This part carries the magnetic field and the copper cage of a two-pole induction motor, giving 0.56 N m at 11,150 rpm and turning at up to 12,000 rpm inside a stator with a 30 mm bore, 90 mm length and 12 slots. It sits on a 16.04 mm shaft seat (16 s6), between two balance rings whose 19.5 mm hubs meet its end faces, and between two copper end rings, 20.5 mm by 29.3 mm across, that lie on the same faces. Sixteen straight round copper bars, 2.5 mm thick and evenly spaced, pass through it, each 12 mm from the axis at mid-length and leaning 4.1° like a right-hand thread, so that it moves 30° round the axis from one end face to the other; 2,000 are built a year.

Some 257 sheets of 0.35 mm electrical steel make up the 90 mm length, matching the stator. That is over 500,000 sheets a year, which suits stamping. The sheets interlock, each turned slightly from the last, and so build up the 30° skew without machining. The skew equals one stator slot, which evens out the pull of the teeth.

A straight bar in a skewed stack lies 12 mm from the axis in the middle but 12.42 mm at the ends. The slots are therefore oblong, 2.6 mm wide and 3.0 mm deep. A 0.8 mm slit opens each to the rim, because a closed iron bridge would lead field around the bar. The lips beside it are 1 mm thick and hold the bar in against about 75 N at 12,000 rpm (0.0039 kg × 1,257² × 0.0121 m).

The 16 mm bore is ground and shrunk on, 0.04 mm tight. Just 1 MPa of grip at 0.1 friction would carry 3.6 N m. The outside is ground to 29.5 mm, leaving a 0.25 mm air gap.

The part in CadQuery (millimetres):

```python
"""Rotor core."""

import math
import cadquery as cq

CORE_L = 90
STATOR_BORE = 30
AIR_GAP = 0.25
SLOTS = 12
ROTOR_D, ROTOR_BORE = STATOR_BORE - 2 * AIR_GAP, 16
BARS = 16
BAR_CIRCLE = 24
BAR_SLOT = 2.6
BAR_SLIT = 0.8
SKEW = 360 / SLOTS  # of the bars: one stator slot
stock = 0

inner, outer = BAR_CIRCLE / 2, BAR_CIRCLE / 2 / math.cos(math.radians(SKEW / 2))
sheet = (
    cq.Sketch()
    .circle((ROTOR_D + stock) / 2)
    .parray((inner + outer) / 2, 0, 360, BARS)
    .slot(outer - inner, BAR_SLOT, mode="s")
    .reset()
    .parray((inner + outer) / 2 + ROTOR_D / 8, 0, 360, BARS)
    .rect(ROTOR_D / 4, BAR_SLIT, mode="s")
    .reset()
)
core = (
    cq.Workplane("XY")
    .placeSketch(sheet)
    .twistExtrude(CORE_L, SKEW)
    .faces(">Z")
    .workplane(origin=(0, 0, CORE_L))
    .hole(ROTOR_BORE - stock)
)

result = core
```
